Please design the toothed body that carries torque from a 10 mm h6 shaft to a rack or gear. Measure from its back face, which may rest on a shaft shoulder.

- Mates: module 2, 20 degrees, hardened to about 50 HRC, covering 0 to 20 mm from the datum. Rack travel must be at least 125 mm a turn.
- Two M5 x 0.8 cup-point set screws, 12 mm long, lock it to the shaft. Their axes are radial, 27 mm from the datum and 90 degrees apart. Before fitting they must sit about flush with their points clear of the bore; tightened, each presses with 5.7 kN, the first on a flat of the shaft, because on a plain round shaft they slip at about 15 N m, too near the running load.
- Load: 8 N m steady, 4 N m reversing, up to 1,500 rpm, greased, indoors.
- Room: 55 mm diameter, 40 mm long. Mass under 400 g.

We need 3,000 a year, in batches, with no die for this size.

Travel of 125 mm needs at least 20 teeth. I take 22, because the 48 mm outside diameter still cleans up from 50 mm bar. The tooth force is 2 × 8,000 / 44 = 364 N, and over a 20 mm face the root stress is only about 28 MPa.

Wear against hard mates decides the material: C45, turned and hobbed, with only the teeth induction hardened. The threads and bore stay soft, and the bore is honed to H7 last. Each tooth is thinned by 0.1 mm for backlash.

The screws need a hub beyond the teeth. At 36 mm across it clears the 39 mm root circle, so the hob runs out over it. Its 13 mm wall takes a 12 mm screw flush, with the point 1 mm short of the bore. At 14 mm high it leaves 4.5 mm between the tapped holes, below their countersinks, and its end face. Overall length is 34 mm.

The part in build123d (millimetres):

```python
"""Gear."""

from math import acos, cos, pi, radians, sin, tan
from build123d import *

MODULE = 2
TEETH = 22
PRESSURE_ANGLE = 20
BACKLASH = 0.1  # taken off each tooth's thickness
FACE_WIDTH = 20
TIP_CHAMFER = 1
ROOT_FILLET = 0.4 * MODULE
PITCH_D = MODULE * TEETH
TIP_D = PITCH_D + 2 * MODULE
ROOT_D = PITCH_D - 2.5 * MODULE
BASE_D = PITCH_D * cos(radians(PRESSURE_ANGLE))
HUB_D = 36
HUB_HEIGHT = 14
HUB_CHAMFER = 0.8
HUB_FILLET = 0.6
LENGTH = FACE_WIDTH + HUB_HEIGHT
BORE_D = 10
BORE_CHAMFER = 0.7  # at both mouths
SCREW_D = 5
COUNTERSINK_D = 5.5
SCREW_Z = FACE_WIDTH + HUB_HEIGHT / 2
SCREW_ANGLES = (-135, -45)
SCREW_SEATS = [Rot(0, 0, a) * Pos(HUB_D / 2, 0, SCREW_Z) * Rot(0, 90, 0) for a in SCREW_ANGLES]


def involute(angle):
    return tan(angle) - angle


def flank_point(r):
    """The flank at radius r, beside a tooth gap that lies along +x."""
    half_gap = (pi * MODULE / 2 + BACKLASH) / PITCH_D - involute(radians(PRESSURE_ANGLE))
    angle = half_gap + involute(acos(BASE_D / 2 / r))
    return Vector(r * cos(angle), r * sin(angle))


with BuildPart() as gear:
    # Turned blank
    with BuildSketch(Plane.XZ) as section:
        Polygon((BORE_D / 2, 0), (TIP_D / 2, 0), (TIP_D / 2, FACE_WIDTH), (HUB_D / 2, FACE_WIDTH),
                (HUB_D / 2, LENGTH), (BORE_D / 2, LENGTH), align=None)
        bore, (foot, rim), tips = (g.sort_by(Axis.Y) for g in section.vertices().group_by(Axis.X))
        chamfer(bore, BORE_CHAMFER)
        chamfer(rim, HUB_CHAMFER)
        chamfer(tips, TIP_CHAMFER)
        fillet(foot, HUB_FILLET)
    revolve(axis=Axis.Z)

    # Tooth gaps: involute from the base circle outward, radial below it
    with BuildSketch(mode=Mode.PRIVATE) as gap:
        with BuildLine():
            rise = (TIP_D + MODULE - BASE_D) / 2
            flank = [flank_point(BASE_D / 2 + rise * (i / 8) ** 2) for i in range(9)]
            root, mouth = flank[0] * ROOT_D / BASE_D, flank[-1]
            Line(root, flank[0])
            Spline(flank)
            Line(mouth, (mouth.X, 0))
            mirror(about=Plane.XZ)
            RadiusArc(root, (root.X, -root.Y), ROOT_D / 2)
        make_face()
        fillet(gap.vertices().group_by(Axis.X)[0], ROOT_FILLET)
    with BuildSketch():
        with PolarLocations(0, TEETH, start_angle=-90 + 180 / TEETH):
            add(gap.sketch)
    extrude(amount=FACE_WIDTH, mode=Mode.SUBTRACT)

    # Tapped holes
    with Locations(*SCREW_SEATS):
        CounterSinkHole(SCREW_D / 2, COUNTERSINK_D / 2, depth=HUB_D / 2, counter_sink_angle=90)

result = gear.part
```
